Neighbouring fan modules in a rack switch slide in and out on either side of this wall, which also holds their latches. We need 15,000 a year.

Datum: x = 0 midway between the modules, y = 0 at the bay's mouth, z = 0 at mid-height.

- Module flanks lie at x = ±2.2; each needs 0.2–0.4 mm of play.
- Floor and roof are 41.1 mm apart, of 1.0 and 0.8 mm sheet. Both have 2.6 mm holes, countersunk outside, at (−1.5, 12), (−1.5, 44), (1.5, 18) and (1.5, 50). Nothing may stand out beyond them.
- The wall ties floor and roof together against sag.
- Each module has a sprung barb, 4 mm wide at z = 0. When home it reaches x = ±1.0 between y = 4.4 and 7.1, and may pull toward the mouth with 50 N.
- Sprung latch legs rub on both faces near the mouth, so no sharp edge there.

Two guiding faces are needed with room for a barb behind each. A solid bar would need milled pockets; a single sheet would leave the modules loose. I fold one strip of 0.8 mm galvanised steel into a hairpin 3.8 mm wide, which gives 0.3 mm of play a side and a 2.2 mm hollow for the barbs. At 15,000 a year a progressive die and a fold over a mandrel pay.

The fold faces the mouth, so its 1.9 mm outer radius leads the modules and latch legs in. The legs run back 58 mm.

Each leg has a window from y = 3.6 to 8.2, 7 mm high. Its front edge holds the barb.

Eight tabs, 2.4 mm wide, fit the holes in floor and roof. Four of them, one on the upper and one on the lower edge of each leg, are spread into the countersinks; they finish flush with the roof and 0.2 mm short of the floor's outer face. Even one tab carrying all 50 N sees only 50 / (2.4 × 0.8) = 26 MPa in shear.

CAD program (CadQuery, mm):

```python
"""Divider."""

import cadquery as cq

H = 43.7
PAN_T, COVER_T, WALL_T = 1.0, 0.8, 0.8
ROOF_Z = H - COVER_T - WALL_T                  # underside of the fan cage's roof
STAKE_Y = (12, 44)
STAKE_STEP = 6
STAKE_W = 2.4
STAKE_LAND = 0.25
DIVIDER_W = 3.8
DIVIDER_L = 58
BAY_H = ROOF_Z - PAN_T
BARB_W = 4
FAN_WINDOW = (3.6, 8.2)                                    # the barb's seat in the bay wall
DIVIDER_LEGS = [(-(DIVIDER_W - WALL_T) / 2, 0, STAKE_Y[:1]), ((DIVIDER_W - WALL_T) / 2, STAKE_STEP, STAKE_Y[1:])]   # x, stagger of its tabs, and those staked


def hairpin(length, t, r):
    """Section of sheet folded back on itself, with the fold at the origin; both legs run toward +y."""
    outer = r + t
    return (
        cq.Workplane("XY")
        .moveTo(-outer, length)
        .lineTo(-outer, outer)
        .threePointArc((0, 0), (outer, outer))
        .lineTo(outer, length)
        .lineTo(r, length)
        .lineTo(r, outer)
        .threePointArc((0, t), (-r, outer))
        .lineTo(-r, length)
        .close()
    )


def bay_wall_details(body, walls, staked):
    """The barb's window, and tabs on both edges: plain, or spread into the countersinks of floor and roof."""
    edge, w, flare = BAY_H / 2, STAKE_W / 2, WALL_T - STAKE_LAND
    head = [(w, edge + STAKE_LAND), (w + flare, edge + WALL_T)] if staked else [(w, edge + WALL_T + flare ** 2 / STAKE_W)]
    for x, step, spread in walls:
        for y in STAKE_Y:
            half = head if y in spread else [(w, edge + WALL_T)]
            right = [(u, -v) for u, v in half[::-1]] + half
            tab = (
                cq.Workplane("YZ", origin=(x, y + step, 0))
                .polyline(right + [(-u, -v) for u, v in right])
                .close()
                .extrude(WALL_T / 2, both=True)
            )
            body = body.union(tab)
    window = cq.Workplane("XY", origin=(0, sum(FAN_WINDOW) / 2, 0)).box(
        DIVIDER_W + 2, FAN_WINDOW[1] - FAN_WINDOW[0], BARB_W + 3
    )
    return body.cut(window)


staked = True

r = DIVIDER_W / 2
divider = hairpin(DIVIDER_L, WALL_T, r - WALL_T).extrude(BAY_H / 2, both=True)
divider = bay_wall_details(divider, DIVIDER_LEGS, staked)

result = divider
```
